- A pupil screws this on by hand to close a robot's add-on socket before it dives.
- Socket: M12 x 1 outside thread to IEC 61076-2-101. It stands 9.5 mm above a flat hexagon, 17 mm across flats, on which the cap seals.
- Must seal finger-tight against 0.6 MPa.
- It stands in a slot 25 mm wide in the robot's back, with the socket midway between the sides and 11.5 mm behind the slot's round front end. The slot's edges beside the socket lie about 7 mm above the hexagon; fingers need room there.
- Chlorinated or salt water, up to 35 °C; screwed on and off every lesson.
- 120 a year.

Salt water and daily use on a metal thread suit acetal: it doesn't corrode or seize. Pool chlorine slowly attacks its surface, so the cap is rinsed after each lesson, and replaced when it turns chalky or cracks. At 120 a year it is turned from bar and tapped, and its flutes are milled and deburred.

The sealing face carries a seat 14.5 mm across and 0.75 mm deep for a 12 x 1 mm ring. That is 25 % of squeeze, and the ring is fully pressed when the cap's rim meets the hexagon. For that, the thread must not bottom first, so the bore is 10.3 mm deep over a 9.5 mm stub. A tap leaves the last 1.5 to 2 mm of a blind bore without full thread, and the stub would jam there; so the bore's last 2 mm are turned out to the thread's full 12 mm before tapping.

At 16 mm across, the cap leaves 4.5 mm to each side in the slot and 3.5 mm in front, and 2 mm of wall round the thread. No fingertip goes into such gaps, so the pupil has only the upper 6 mm to hold, which stand above the slot's edges. With a top that slopes inward, just the lowest 2 mm of these would be upright, and fingers would slide up and off. So the side runs straight up to a 0.8 mm round at the top, which spares the fingers and leaves some 5 mm of upright side above the slot's edges. The crown is 2.7 mm thick over the whole bore. There 0.75 x 0.6 x 6² / 2.7² gives some 2 MPa, which acetal carries easily. Wet fingers slip on a smooth side, so it has six flutes, 3 mm wide and 1 mm deep, from the top down to 3 mm above the rim, well clear of the ring's seat. They leave 1 mm of wall round the thread; the water's pressure puts at most 0.6 x 8 / 1, or 4.8 MPa, on it, which is also little for acetal.

CAD program (OpenSCAD, mm):

```openscad
// Crown cap.
// Sealing cap of the add-on socket, M12 x 1 (IEC 61076-2-101); its ring seals finger-tight.

$fn = 96;

CAP_D = 16;
CAP_H = 13;
CAP_BORE = 10.3;
CAP_SEAT = 14.5;
CAP_ROUND = 0.8;
THREAD_D = 12;
FINE_DEEP = 0.75;
FLUTES = 6;
FLUTE_D = 3.5;  // the mill's diameter: at this depth it cuts 3 mm wide
FLUTE_DEEP = 1;
FLUTE_FOOT = 3;  // above the rim

r = CAP_D / 2;

module body() {
    rotate_extrude()
        polygon([
            [CAP_SEAT / 2, 0],
            [r, 0],
            for (a = [0 : 5 : 90])
                [r - CAP_ROUND + CAP_ROUND * cos(a), CAP_H - CAP_ROUND + CAP_ROUND * sin(a)],
            [0, CAP_H],
            [0, CAP_BORE],
            [THREAD_D / 2, CAP_BORE],
            [THREAD_D / 2, FINE_DEEP],
            [CAP_SEAT / 2, FINE_DEEP]
        ]);
}

module crown_cap() {
    difference() {
        body();
        // flutes for wet fingers, open at the top
        for (k = [0 : FLUTES - 1])
            rotate([0, 0, 360 * k / FLUTES])
                translate([r - FLUTE_DEEP + FLUTE_D / 2, 0, FLUTE_FOOT])
                    cylinder(d = FLUTE_D, h = CAP_H);
    }
}

crown_cap();
```
